A stator has twelve coils on twelve teeth, 30° apart, and each has a start and a finish to connect. Starts go in turn to phases U, V and W; all finishes go to the star point. This part holds the four connecting conductors, 2 mm copper wire bent to open rings, apart from one another and in place for brazing.

It rests on a moulded rim 123.4 mm across and 1.8 thick at its foot, 1.4 at its top, which has three notches, 6 wide and 2 deep, 120° apart and in line with teeth. Measured from that rim, the winding ends 0.5 mm below and a steel brake plate begins 8.1 mm above. The shaft, with a hub 55.5 mm over its corners, passes through the middle. Coil leads are 1.1 mm over the enamel. Two 1 mm thermostat leads come through at 101.5° and 104.5°, in the gap of the W ring, which runs from 98° to 108°.

Supply is 460 V class from an inverter, the winding reaches 155 °C, and the whole is dipped in resin. 3,000 a year.

Four rings side by side keep the part flat, which the 8.1 mm under the brake plate calls for. Stacked rings would need height and would hide the joints. I mould it in PPS-GF40, which stands 155 °C and the resin dip, but not a brazing torch: it melts at about 280 °C, and copper is brazed above 600 °C. So I ask the stator's designer to have the joints soldered instead, with tin-silver, which melts at 221 °C: 66 °C above the hottest winding and 59 °C below the plastic. The iron must touch only copper, and the leads' ends are stripped first, because their enamel doesn't burn off at that heat.

The ring is 4 mm high, with a 1.5 mm floor between conductors and winding. Grooves 3.3 mm wide run at radii of 43.5, 48.5, 53.5 and 58.5 mm. Each has its wire along the outer wall and the coil leads beside it: a 2.6 mm groove would leave only 0.6 mm beside the wire, and a lead needs 1.1. For this I ask the rings' designer to bend them 0.6 mm larger in radius than the grooves, to 44.1, 49.1, 54.1 and 59.1 mm. That leaves 3 mm between neighbouring wires and 1.8 mm from a wire to the next one's leads, 1.7 mm of it plastic, and the walls stand 0.5 mm above the copper. The resin then fills the rest.

Each coil lead comes up through a 1.6 mm hole in the floor of its own groove, 0.8 mm nearer the shaft than the groove's middle, and stands beside the wire it joins, where it can be soldered from above. From a hole in the middle it would end hidden under the wire, where no tool reaches. Two more holes in the outer groove pass the thermostat leads. The 81 mm bore leaves about 1.3 mm of wall inside the innermost groove and clears the shaft's hub by over 12 mm. Three tabs, 5.8 mm wide, drop into the rim's notches and line the holes up with the teeth.

The part in build123d (millimetres):

```python
"""Bus carrier, drawn upside down: z = 0 lies on the rim, the grooves open toward -Z, where the brake is, and the tabs point to +Z.

Seen from the brake, angles run clockwise.
"""

from math import cos, radians, sin, tan
from build123d import *

mould_draft = 1
teeth = 12
insulator_d = 123.4
notch_width = 6
notch_depth = 2
bus_radius = {"star": 43.5, "U": 48.5, "V": 53.5, "W": 58.5}  # middle of each groove; its wire lies 0.6 farther out
carrier_floor, carrier_height, carrier_bore, bus_groove, lead_hole = 1.5, 4, 81, 3.3, 1.6
lead_shift = 0.8  # toward the shaft, so that each coil lead stands beside its wire
thermostat_lead_angles = (101.5, 104.5)


def polar(radius, angle):
    return radius * cos(radians(angle)), radius * sin(radians(angle))


def half_section(points):
    """A face of (radius, z) points, to revolve about Z."""
    with BuildSketch(Plane.XZ) as section:
        Polygon(*points, align=None)
    return section.sketch


tooth_angles = [k * 360 / teeth for k in range(teeth)]


def coil_leads():
    """Ring and angle of each coil's start and finish."""
    return [(ring, angle) for k, angle in enumerate(tooth_angles) for ring in ("UVW"[k % 3], "star")]


r = insulator_d / 2
with BuildPart() as carrier:
    lean = carrier_height * tan(radians(mould_draft))
    revolve(half_section([(carrier_bore / 2, 0), (r, 0), (r - lean, -carrier_height), (carrier_bore / 2 + lean, -carrier_height)]), Axis.Z)
    for radius in bus_radius.values():
        inner, outer = radius - bus_groove / 2, radius + bus_groove / 2
        revolve(half_section([(inner, -carrier_floor), (outer, -carrier_floor), (outer + lean, -carrier_height), (inner - lean, -carrier_height)]),
                Axis.Z, mode=Mode.SUBTRACT)
    with BuildSketch():
        with PolarLocations(r - 0.2, 3):
            Rectangle(carrier_floor, notch_width - 0.2, align=(Align.MAX, Align.CENTER))
    extrude(amount=notch_depth - 0.2, taper=3 * mould_draft)
    with Locations([polar(bus_radius[ring] - lead_shift, angle) for ring, angle in coil_leads()] + [polar(bus_radius["W"], a) for a in thermostat_lead_angles]):
        Hole(lead_hole / 2)

result = carrier.part
```
